Eight equal joint pins, 16,000 a year, connect the links and push rods of a circuit breaker's closing mechanism. Every joint is 23.2 mm wide over its outer faces, with reamed bores of 8 to 8.05 mm. The hardest-worked pin also carries a cam roller in the middle, on a needle bearing 10 mm long for an 8 mm shaft, with no inner ring. On each side of the roller stands a load-bearing link 3 mm thick, its middle 6.8 mm from the roller's. The roller's load is about 2 kN, from an estimated 60 Nm at a lever of 29 mm, still to be tested. At one end of that joint a fixed plate stands 1.9 mm from the outer link. The pin must come out for service.

Needles run straight on this pin at the roller, so its surface has to be as hard as a bearing race. It is turned from 16MnCr5, case-hardened and ground to 7.98 mm, while the core stays tough against the blow of closing. The other joints don't need the hard surface, but they have the same width, and one pin for all eight places avoids a mix-up.

If the 2 kN stood at the middle, each link would take 1 kN at 6.8 mm: 6,800 Nmm / 50 mm³ = 136 MPa, which is modest for this steel.

The head is 12 mm across and only 1.5 mm thick, because the plate stands 1.9 mm from the link. The other end has a 6 mm groove for an E-clip, so the pin can be drawn without a press. At the roller this can't be done in place: the plate leaves the head only 0.4 mm to move, so the links come out of the mechanism first, with the pin still in them. Between head and groove there are 23.4 mm, 0.2 mm more than the joint, and the links stay free.

CAD program (build123d, mm):

```python
"""Long pin."""

import math
from build123d import *

PLAY = 0.05
SIDE_PLAY = 0.3
CLIP = {8: (6, 12, 0.7), 12: (9, 18.5, 1.1), 16: (12, 23, 1.3)}  # DIN 6799 by shaft: groove, outside, thickness
PIN_D = 8
LINK_T = 3
CRANK_T = 10
CAM_X = -17.5
GROUND_FIT = 0.02
INNER_X = (CAM_X - SIDE_PLAY - LINK_T, CAM_X + CRANK_T + SIDE_PLAY)
OUTER_X = (INNER_X[0] - SIDE_PLAY - LINK_T, INNER_X[1] + LINK_T + SIDE_PLAY)
LONG_GRIP = OUTER_X[1] + LINK_T - OUTER_X[0]


def outline(plane, *polygons):
    """Polygons of corners (u, v) or (u, v, radius)."""
    with BuildSketch(plane) as sketch:
        for corners in polygons:
            spots, rounds = [Vector(c[0], c[1]) for c in corners], []
            for k, (corner, spot) in enumerate(zip(corners, spots)):
                radius = corner[2] if len(corner) > 2 else 0
                back, on = (spots[k - 1] - spot).normalized(), (spots[(k + 1) % len(spots)] - spot).normalized()
                half = math.radians(back.get_angle(on)) / 2
                reach = radius / math.tan(half)
                rounds.append([spot + back * reach, spot + (back + on).normalized() * (radius / math.sin(half) - radius), spot + on * reach] if radius else [spot])
            with BuildLine():
                for k, arc in enumerate(rounds):
                    if (arc[0] - rounds[k - 1][-1]).length > 1e-6:
                        Line(rounds[k - 1][-1], arc[0])
                    if len(arc) == 3:
                        ThreePointArc(*arc)
            make_face()
    return sketch.sketch


def turned(steps, start=0, bore=0, lead=0.4):
    """Revolves steps (diameter, length) about z from start, with a lead-in at both ends."""
    corners, z = [], start
    for diameter, length in steps:
        corners += [(diameter / 2, z), (diameter / 2, z + length)]
        z += length
    (first, _), (last, _) = corners[0], corners[-1]
    if lead:
        corners = [(first - lead, start), (first, start + lead), *corners[1:-1], (last, z - lead), (last - lead, z)]
    revolve(outline(Plane.XZ, [(bore / 2, start), *corners, (bore / 2, z)]), Axis.Z)


def clip_end(diameter, play=PLAY):
    """The groove for an E-clip, and the collar behind it."""
    return [(CLIP[diameter][0], CLIP[diameter][2] + 0.05), (diameter - play, 1.5)]


diameter = PIN_D
grip = LONG_GRIP
play = GROUND_FIT
end_play = 0.2

with BuildPart() as pin:
    turned([(diameter + 4, 1.5), (diameter - play, grip + end_play), *clip_end(diameter, max(play, PLAY))], start=-1.5)

result = pin.part
```
